Under a toy robot's cross beam hangs a sensor, and on top of the same beam stands the post that carries its head. Two identical fasteners should do both jobs. Take the beam's underside as zero.

1. The beam is 8 mm thick, with 4.2 mm clearance holes.
2. Above it, the post has M4 threads with about 6 mm of useful depth. The fastener must pull the post down onto the beam.
3. The sensor's top face must hang 13 mm below zero. An M4 screw from beneath reaches 4 mm into the fastener.
4. A push on the head loads each fastener with 875 N in tension.
5. Children tighten it with a small spanner.
6. The sensor's plug and lead are close by; stay within 10 mm across.
7. 40,000 a year, indoors.

The tension decides the material. On an M4 thread's 8.8 mm² of section, 875 N is 100 MPa, which is easy for steel. Free-cutting steel also turns and threads quickly. It must be a grade without lead, such as 11SMn30: children handle the part, and the common 11SMnPb30 holds 0.2 to 0.35 % lead. Black oxide gives light protection, enough indoors.

I start from 7 mm hexagon bar, so the spanner flats need no milling. The hexagon is 13 mm long and sets the sensor's height directly. Its shoulder bears on the beam round the 4.2 mm hole with about 28 mm², or 31 MPa.

The stud is 14 mm long: 8 through the beam and 6 into the post. Only its last 8 mm is threaded, so most of the length in the beam is plain shank. A 0.5 mm chamfer starts it in the thread.

The foot is tapped 5.5 mm deep in a 7 mm hole, so a screw that enters 4 mm clamps before it runs out of thread. The wall there is 1.5 mm at the flats.

The model, in build123d:

```python
"""Standoff. z = 0 is its foot, on the sensor's top face; the beam's underside, the brief's zero, is at z = 13."""

from functools import cache
from build123d import *

M4 = 4
LEAD_IN = 0.5
BEAM_T = 8
BEAM_PORT = 3.3
STANDOFF_L, STANDOFF_HEX = 13, 7  # the length sets how far the sensor hangs below the beam
STUD_L = BEAM_T + 6
STANDOFF_TAP, STANDOFF_DRILL = 5.5, 7


def turned(points):
    """The half section (radius, z) of a round piece."""
    with BuildSketch(Plane.XZ) as section:
        Polygon(*points, align=None)
    return section.sketch


STUD_TOP = STANDOFF_L + STUD_L


@cache
def make_standoff():
    with BuildPart() as standoff:
        with BuildSketch():
            RegularPolygon(STANDOFF_HEX / 2, 6, major_radius=False)
        extrude(amount=STANDOFF_L)
        revolve(turned([(0, STANDOFF_L), (M4 / 2, STANDOFF_L), (M4 / 2, STUD_TOP - LEAD_IN), (M4 / 2 - LEAD_IN, STUD_TOP), (0, STUD_TOP)]), Axis.Z)
        revolve(turned([(0, STANDOFF_DRILL), (BEAM_PORT / 2, STANDOFF_DRILL - 0.6), (BEAM_PORT / 2, STANDOFF_TAP), (M4 / 2, STANDOFF_TAP), (M4 / 2, 0), (0, 0)]),
                Axis.Z, mode=Mode.SUBTRACT)
    return standoff.part


result = make_standoff()
```
